A 200 W server supply draws up to 2.35 A from 100 V mains, and runs on up to 240 V. This part turns the alternating current into direct current ahead of the boost stage.

- It is screwed flat to an upright heat sink by one M3 screw, 16.3 above the board. The screw is 8.8 long under its washer, which is 6 across, and needs at least 5 mm in the sink.
- The board, 1.6 thick, has four 1.6 mm holes in a row at 5.08 pitch, 2.3 from the sink's face.
- A shelf of the sink overhangs at 21 above the board.
- The sink allows it 4 W and runs at up to about 95 °C.
- The assembler must see which way round it goes.
- 50,000 a year.

At 240 V the mains peak is 339 V, so a 600 V bridge leaves room for surges. Current always passes two diodes: 2 × 0.95 V × 2.1 A average is 4 W, which is what the sink allows. An 8 A catalogue part in the flat GBU package fits the row of four leads, and its insulated moulded body can be screwed straight to the metal.

The body is 22 wide, 18.5 high and 3.5 thick. It starts 2 above the board and ends at 20.5, half a millimetre under the shelf. Its 3.2 hole lies at 16.3, and 8.8 - 3.5 leaves 5.3 mm of screw in the sink.

The leads are flat, 1.2 × 0.5, so their 1.3 diagonal enters a 1.6 hole. They stand 1.2 out below the board for soldering. One top corner is cut off by 3 mm to show the polarity.

The part in CadQuery (millimetres):

```python
"""Bridge."""

import cadquery as cq

HEIGHT = 40.8
SHEET = 0.8
ROOF = HEIGHT - SHEET
POST_H = 5
BOARD_T = 1.6
BOARD_Z = SHEET + POST_H
BOARD_HOLE = 3.2
DECK = BOARD_Z + BOARD_T
SINK_H = ROOF - DECK
DEVICE_Z = SINK_H / 2
BRIDGE_T = 3.5
LEADS = [(x * 5.08, -2.3) for x in (-1.5, -0.5, 0.5, 1.5)]  # GBU: flat leads, in holes of 1.6
LEAD_L = BOARD_T + 1.2

bridge = (
    cq.Workplane("XY", origin=(0, -BRIDGE_T, 2))
    .box(22, BRIDGE_T, 18.5, centered=(True, False, False))
    .edges("|Y and >Z and <X")
    .chamfer(3)
    .faces("<Y")
    .workplane(origin=(0, 0, DEVICE_Z))
    .hole(BOARD_HOLE)
)
leads = (
    cq.Workplane("XY", origin=(0, 0, 2))
    .pushPoints(LEADS)
    .rect(1.2, 0.5)
    .extrude(-(2 + LEAD_L))
)

result = bridge.union(leads)
```
